Something has to stop the ram of a screw jack from turning while it slides 125 mm up and down. The screw's torque on it reaches 410 N m if the head turns freely under the load.

The ram is 54.85 mm across. Its keyway is 13 mm wide, with the floor 22.5 mm from the ram's axis. The guide round it is 60 mm long, with a 55 mm bore and a seat 13 mm wide cut out to 31 mm from the axis along its whole length. A 12.5 mm hole leads outward from that seat, 38 mm above the guide's lower end, to a flat boss face 43 mm from the axis. The part goes in from the bore before the ram does, and must be held from outside with a standard M12 nut, 10.8 mm high. Grease and some grit are present.

At a lever of about 25 mm, 410 N m becomes 16 kN on one flank. I therefore make the key as long as the guide, 60 mm. The flank reaches 4 mm into the ram and is flat for 56 mm between its rounded corners, so it sees about 73 MPa. That is high for a sliding key, so it is 42CrMo4 with hardened wear faces.

The block is 12.8 mm wide, which leaves 0.2 mm in the keyway, and 8.35 mm thick, so it stays 0.15 mm off the keyway's floor and presses on the ram only with its flank. Its corners are rounded at 2 mm.

An M12 stem stands on its back, 28 mm long. It passes through the boss and leaves 5 mm beyond the nut, which draws the key against its seat. The hole isn't at mid-length of the guide, so the block's middle lies 8.5 mm below the stem. The stem is turned and the flats are milled.

The part in OpenSCAD (millimetres):

```openscad
// Ram key. z runs outward along the stem, from the key's back.

$fn = 96;

KEY_W = 13;
KEYWAY_FLOOR = 22.5;
KEY_L = 60;  // the key is as long as the guide
KEY_DROP = 8.5;
KEY_BACK = 31;
STEM_D = 12;
STEM_END = 59;

RAM_KEY_W = KEY_W - 0.2;
KEY_T = KEY_BACK - KEYWAY_FLOOR - 0.15;
KEY_ROUND = 2;
STEM_L = STEM_END - KEY_BACK;
STEM_ROUND = 3;

eps = 0.01;

// The stem's foot sinks into the key by eps.
module stem() {
    rotate_extrude()
        polygon(concat(
            [[0, -eps], [STEM_D / 2, -eps]],
            [for (a = [0 : 3.75 : 90])
                [STEM_D / 2 - STEM_ROUND + STEM_ROUND * cos(a),
                 STEM_L - STEM_ROUND + STEM_ROUND * sin(a)]],
            [[0, STEM_L]]
        ));
}

module key() {
    translate([0, -KEY_DROP, -KEY_T])
        linear_extrude(KEY_T)
            offset(r = KEY_ROUND)
                square([RAM_KEY_W - 2 * KEY_ROUND, KEY_L - 2 * KEY_ROUND], center = true);
}

union() {
    key();
    stem();
}
```
